A robot's lower arm has three openings in its flat outer face, through which the wiring is reached. Design what shuts them.

Take x along the arm from the shoulder axis and z across it from the centre line. The openings are 30 mm long and 78 wide, centred at x = 150, 264 and 377. The flat face runs from x = 93 to 446; it is about 140 wide at x = 110 and 122 at x = 430.

The arm offers M5 threads at x = 112, z = ±52; x = 321, z = ±49; and x = 431, z = ±48. Two wiring clamps end flush with the face and have M5 threads at x = 150 and 377, z = ±27.

The arm's own wall takes all structural load. Expect spatter, dust and bare hands during service. Quantity: 1,000 a year.

With no load to carry and a flat face to lie on, a flat 2 mm sheet is enough. I choose DC01 steel, laser cut and painted; it needs no bends and no tooling.

The outline follows the arm's taper: 341 mm long, from x = 100 to 441, and 132 mm wide at the shoulder end against 116 at the other. It stays inside the flat face all round, so no edge overhangs. The corners are rounded to 8 mm.

Ten 5.5 mm holes take M5 screws, six into the arm and four into the clamps. The clamps' screws also hold the sheet down across the two end openings. As people handle the cover in service, its edge is broken by 0.4 mm after cutting.

The model, in CadQuery:

```python
"""Arm cover, drawn flat: y here is the brief's z, and the sheet rises along z from the arm's face at z = 0."""

import cadquery as cq

CLEAR = {3: 3.4, 4: 4.5, 5: 5.5, 6: 6.6, 8: 9, 10: 11, 16: 18}  # clearance holes, ISO 273 medium, but for M16, which has 17.5 there


def grid(us, vs):
    return [(u, v) for u in us for v in vs]


SHEET = 2
ARM_COVER = [(100, -66), (441, -58), (441, 58), (100, 66)]
ARM_COVER_CORNER = 8
ARM_COVER_SCREWS = [(x, side * z) for x, z in ((112, 52), (321, 49), (431, 48)) for side in (-1, 1)]
ARM_SADDLES = (150, 377)
SADDLE_SCREWS = grid(ARM_SADDLES, (-27, 27))

result = (
    cq.Workplane("XY")
    .polyline(ARM_COVER)
    .close()
    .extrude(SHEET)
    .edges("|Z")
    .fillet(ARM_COVER_CORNER)
    .faces(">Z")
    .workplane(origin=(0, 0, 0))
    .pushPoints(ARM_COVER_SCREWS + SADDLE_SCREWS)
    .hole(CLEAR[5])
)
```
